A folding carrying handle on a battery box needs a spring that keeps it shut and stops it rattling. The handle turns 92° on a 5 mm pin.

Measure from the pin's axis, with the handle folded. The fixed dish has an anchor hole of 2.5 mm, square to the pin and 2.35 mm below its axis. The hole goes through a 2 mm floor whose near face is 8 mm behind the axis. Along the pin from that hole, the moving handle's cheek lies between 15 and 22 mm. It has a 1.5 mm hole parallel to the pin, 8 mm below the axis and 2.85 mm behind it. Between the two, the room round the pin has a radius of 4 mm in front of the axis, and ends 12.7 mm from the anchor hole. Behind the axis it is open to the dish's floor.

In assembly the spring is wound up by 45°. We want at least 10 N mm when folded, and no more than 50 N mm when open. It will be opened by hand now and then, indoors. Quantity: 12,000 a year.

There is a pin to sit on and little room round it, so a torsion spring suits. I coil 0.8 mm wire at 6.4 mm mean diameter. It is 7.2 mm outside, within the 8 mm room, and 5.6 mm inside. Winding up shrinks that to about 5.4 mm, still free of the pin.

The rate follows from 11.625 turns: 190,000 × 0.8⁴ / (64 × 6.4 × 11.625) = 16 N mm per radian. After 45° that is 13 N mm, and with the handle open 39 N mm. The wire then sees about 850 MPa with the curvature counted, which hard-drawn 301 stainless bears.

A pitch of 1 mm leaves gaps between the turns, so they don't rub as the coil tightens. One end is a straight 11 mm leg that passes through the dish's floor. The other runs 6.4 mm out, bends and ends in a 7 mm tang parallel to the pin, for the cheek. Everything is one wire, formed on a spring coiler.

The program draws the spring's free shape. In the folded handle it has 11.75 turns, but coiled to that shape it would lie slack in its holes and give 0 N mm, not the 10 we want. So I coil it with 11.625 turns. That sets the arm 45° back, and fitting then winds the spring up to 11.75.

CAD program (CadQuery, mm):

```python
"""Handle spring. Torsion spring about z: a straight leg for the dish, an arm with an axial tang for the handle's cheek.

Drawn free, as it is coiled; fitting it in the folded handle winds it up by 45°, until the arm points down.
z runs along the pin's axis from the anchor hole toward the cheek, x points down and y to the front.
"""

import math

import cadquery as cq

SPRING_WIRE = 0.8
SPRING_R = 3.2
SPRING_PITCH = 1
SPRING_PRELOAD = 45  # degrees, wound up in fitting
SPRING_TURNS = 11.75 - SPRING_PRELOAD / 360  # free; 11.75 once fitted
SPRING_LEG, SPRING_ARM, SPRING_BEND, SPRING_TANG = 11, 6.4, 1.6, 7
SPRING_L = SPRING_PITCH * SPRING_TURNS

# slope of the coil
lead = math.atan2(SPRING_PITCH, 2 * math.pi * SPRING_R)
c, s = math.cos(lead), math.sin(lead)

# arm, bend and tang, from the top end of the coil
arm_path = (
    cq.Workplane("XZ", origin=(0, -SPRING_R, 0))
    .moveTo(0, SPRING_L)
    .line(SPRING_ARM * c, SPRING_ARM * s)
    .tangentArcPoint((SPRING_BEND * (1 - s), SPRING_BEND * c))
    .line(0, SPRING_TANG)
)
arm = (
    cq.Workplane(cq.Plane(origin=(0, -SPRING_R, SPRING_L), xDir=(0, 1, 0), normal=(c, 0, s)))
    .circle(SPRING_WIRE / 2)
    .sweep(arm_path)
    .rotate((0, 0, 0), (0, 0, 1), -SPRING_PRELOAD)  # back from its fitted place to the free coil's end
)

coil = (
    cq.Workplane(cq.Plane(origin=(SPRING_R, 0, 0), xDir=(1, 0, 0), normal=(0, c, s)))
    .circle(SPRING_WIRE / 2)
    .sweep(cq.Wire.makeHelix(SPRING_PITCH, SPRING_L, SPRING_R), isFrenet=True)
)

leg = (
    cq.Workplane("XZ", origin=(SPRING_R, -SPRING_LEG, 0))
    .circle(SPRING_WIRE / 2)
    .extrude(-SPRING_LEG)
)

# The three lengths barely meet, so a collar round each joint, 0.02 proud, merges them; the real wire has none.
leg_collar = (
    cq.Workplane(cq.Plane(origin=(SPRING_R, 0, 0), xDir=(1, 0, 0), normal=(0, c, s)))
    .workplane(offset=-0.1)
    .circle(SPRING_WIRE / 2 + 0.02)
    .extrude(0.2)
)
arm_collar = leg_collar.rotate((0, 0, 0), (0, 0, 1), 360 * SPRING_TURNS).translate((0, 0, SPRING_L))

result = arm.union(arm_collar).union(coil).union(leg.union(leg_collar))
```
